Eight hydraulic and vacuum lines and three cables leave the chassis of a mobile glass lifter through this bracket, 60 a year. It stands out forward from a bulkhead, level, within the top 10 mm of the bulkhead's edge. The bulkhead is 99 mm wide, and the opening in the cover above ends 212 mm from the bulkhead. The lines use bulkhead unions M16 × 1.5 with 22 mm hexagons, tightened from above with an open spanner. The cables use M16 × 1.5 glands with 19 mm hexagons. Hoses tug at the fittings whenever the boom moves, and a fitter may lean on the far end with 300 N. Rain falls through the opening.

Spanner room sets the pattern. At a pitch of 40 mm, over 14 mm stays free between neighbouring 22 mm hexagons, even corner to corner. Eight unions then fit as two rows of four. The three glands, which are smaller, stand 30 mm apart in one column next to the bulkhead. All this needs 202 × 92 mm, which ends 10 mm short of the opening's front edge and fits the bulkhead's width.

The plate is S355, 8 mm thick, laser-cut, drilled and welded to the bulkhead by its short edge. The fittings screw straight into the plate, where 8 mm gives five turns, so nobody has to hold a nut underneath.

The weakest section runs through the gland column, where three holes leave 44 mm. There, 300 N at 178 mm gives 53 N m, or 114 MPa, well below the steel's 355. Powder coating protects it from rain.

CAD program (FreeCAD, mm):

```python
"""Hose plate.

The origin lies on the underside, in the middle of the eight unions and 124 ahead of the bulkhead. x runs forward, z up.
"""

import FreeCAD as App
import Part
from FreeCAD import Vector

FINE_D = 16
PLATE_T = 6
TUB_REAR = 445
HOSE_PLATE_T = 8
HOSE_PLATE_AT = (575, -108)
HOSE_PLATE_FRONT = 78
UNION_PITCH = 40  # room for a spanner
UNIONS = [(u * UNION_PITCH, v * UNION_PITCH) for v in (-0.5, 0.5) for u in (1.5, 0.5, -0.5, -1.5)]  # six oil lines and two vacuum lines
HOSE_GLANDS = [(-100, v) for v in (30, 0, -30)]


def rectangle(u0, u1, v0, v1, r, height):
    """A plate on z = 0 with its upright edges rounded."""
    box = Part.makeBox(u1 - u0, v1 - v0, height, Vector(u0, v0, 0))
    upright = [e for e in box.Edges if e.BoundBox.ZLength > height / 2]
    return box.makeFillet(r, upright)


def holes(d, height, *spots):
    return [Part.makeCylinder(d / 2, height + 2, Vector(u, v, -1)) for u, v in spots]


plate = rectangle(TUB_REAR + PLATE_T - HOSE_PLATE_AT[0], HOSE_PLATE_FRONT, -46, 46, 2, HOSE_PLATE_T)
result = plate.cut(holes(FINE_D, HOSE_PLATE_T, *UNIONS, *HOSE_GLANDS))

Part.show(result)
```
